One shaft in a wire feeder takes torque from a gear, turns the toothed wheel that pushes the solder wire, and carries a knob for feeding by hand. Along its axis, from the outer face of the gear case and counting inward, two 6 mm bore bearings occupy 1 to 6 mm and 18 to 23 mm, and the gear, with an 8 mm bore and a set screw in its hub, sits from 6.5 to 17.5 mm. Outside the case the wheel, 6 mm bore, lies from −1 to −12 mm and the knob, 6.1 mm bore, from −13 to −22 mm, each with a set screw. Torque peaks at 0.6 N m. Closing the case must not squeeze the bearings endways. The yearly number is 300.

The middle is 7.98 mm thick for the gear, and both ends are 5.99 mm for bearings, wheel and knob. The gear slides on from one end and the wheel from the other, and the steps between the diameters locate the shaft.

Those steps stand at 6 and 17.7 mm, 11.7 mm apart, between bearings that leave 12 mm. The 0.3 mm of end play means that the case can be screwed tight without loading the balls.

Every set screw meets a flat 0.5 mm deep, so it cannot slip round, and the burr it raises does not jam the part when it is pulled off. One flat runs along the outer end for wheel and knob, the other along the thick middle for the gear.

At the outer flat about 5.5 mm of thickness remains. 0.6 N m gives roughly 18 MPa of shear there, which is little for 303 stainless. That steel turns freely and resists flux. The piece is turned from bar, the flats are milled, and it is passivated.

CAD program (build123d, mm):

```python
"""Feed shaft."""

from build123d import *

BEARING = {623: (3, 5.2, 10, 4), 686: (6, 8.2, 13, 5), 688: (8, 10.6, 16, 5), 6805: (25, 28.8, 37, 7)}  # bore, inner ring, outside, width
FEED_T = 18
FEED_WALL = 6
FEED_PLAY = 0.3  # the end play of the feed shaft between its bearings


def block(x0, x1, y0, y1, z0, z1, mode=Mode.ADD):
    with Locations(((x0 + x1) / 2, (y0 + y1) / 2, (z0 + z1) / 2)):
        Box(abs(x1 - x0), abs(y1 - y0), abs(z1 - z0), mode=mode)


def turned(*profile):
    """A solid of revolution about z from (diameter, z) points."""
    with BuildPart() as solid:
        with BuildSketch(Plane.XZ):
            Polygon(*[(d / 2, z) for d, z in profile], align=None)
        revolve(axis=Axis.Z)
    return solid.part


shoulder, end = FEED_T - FEED_PLAY, FEED_T + BEARING[686][3]
with BuildPart() as shaft:
    add(turned((0, -22), (5.2, -22), (5.99, -21.6), (5.99, FEED_WALL), (7.98, FEED_WALL), (7.98, shoulder), (5.99, shoulder), (5.99, end - 0.4), (5.2, end), (0, end)))
    block(2.5, 4, -4, 4, -22, -1, Mode.SUBTRACT)
    block(3.5, 5, -4, 4, FEED_WALL, FEED_T, Mode.SUBTRACT)

result = shaft.part
```
